A window cleaning robot has a round, dark, glossy panel on top, which users see and touch. Design that panel. Datum: centre of the recess, on its floor; y runs along the handle.
- The recess in the shell is 216.8 mm across and 2 mm deep; the panel must finish flush.
- The handle's front foot is 36 mm wide. It stands on the shell itself, from y = −81 mm out past the recess's edge.
- The rear foot rests on the panel and is screwed down through it, by two round bosses of 6 mm at (±8, 58.5).
- Lifting the robot pulls those bosses toward the front with up to 40 N each.
- Splashes of water and mild cleaner.
- 60,000 a year.

The panel is seen first, so I mould it in dark PC against a polished tool. PC is also tough enough for the load at the two boss holes: 40 N on a hole 6.4 mm wide and 1.9 mm deep is only 3 MPa.

It is a plain disc, 216.4 mm across, which leaves 0.2 mm all round in the recess, and 1.9 mm thick. That leaves 0.1 mm for the glue: a panel of 2 mm, as deep as the recess, would stand 0.1 mm proud on such a film. Ribs or clips underneath could show as sink marks on the gloss, so the back stays flat and is glued down. The rear foot doesn't clamp it: the foot's bosses stand on the shell, 5 mm below the recess's floor, and take the screws' pull there. The glue alone must hold the panel.

A notch 36.4 mm wide, open at the rim, lets the front foot through with 0.2 mm at each side. It leaves the same gap at its inner end, where it runs on to y = −80.8 mm: if it stopped at y = −81 mm, where the foot begins, a panel glued slightly forward would keep the foot out. The rear bosses have 0.2 mm around them, so the panel soon supports them when the handle pulls. The edge has 1° of draft, and the gate sits on it.

CAD program (FreeCAD, mm):

```python
"""Disc. The recess's floor is at z = 66; x and y start from the recess's centre."""

import math
import FreeCAD as App
import Part
from FreeCAD import Vector

DRAFT = 1
BIG_BOSS = 6.4
TOP_Z = 68
DISC_R = 108.2
DISC_Z = 66
GLUE_T = 0.1  # the film between the recess's floor and the panel
HANDLE_W = 36
STRAP_FRONT = -81
FOOT_TIP = -120
SEAM = 0.2
REAR_PINS = [(x, 58.5) for x in (-8, 8)]

# The disc's wall leans in by the draft on the way up
bottom = DISC_Z + GLUE_T
height = TOP_Z - bottom
top_r = DISC_R - height * math.tan(math.radians(DRAFT))
disc = Part.makeCone(DISC_R, top_r, height, Vector(0, 0, bottom))

# The cuts run 1 mm past the top
cut_h = TOP_Z - DISC_Z + 1
foot_seat = Part.makeBox(
    HANDLE_W + 2 * SEAM,
    STRAP_FRONT + SEAM - FOOT_TIP,
    cut_h,
    Vector(-HANDLE_W / 2 - SEAM, FOOT_TIP, DISC_Z),
)
pin_holes = [Part.makeCylinder(BIG_BOSS / 2, cut_h, Vector(x, y, DISC_Z)) for x, y in REAR_PINS]

result = disc.cut([foot_seat] + pin_holes)
Part.show(result)
```
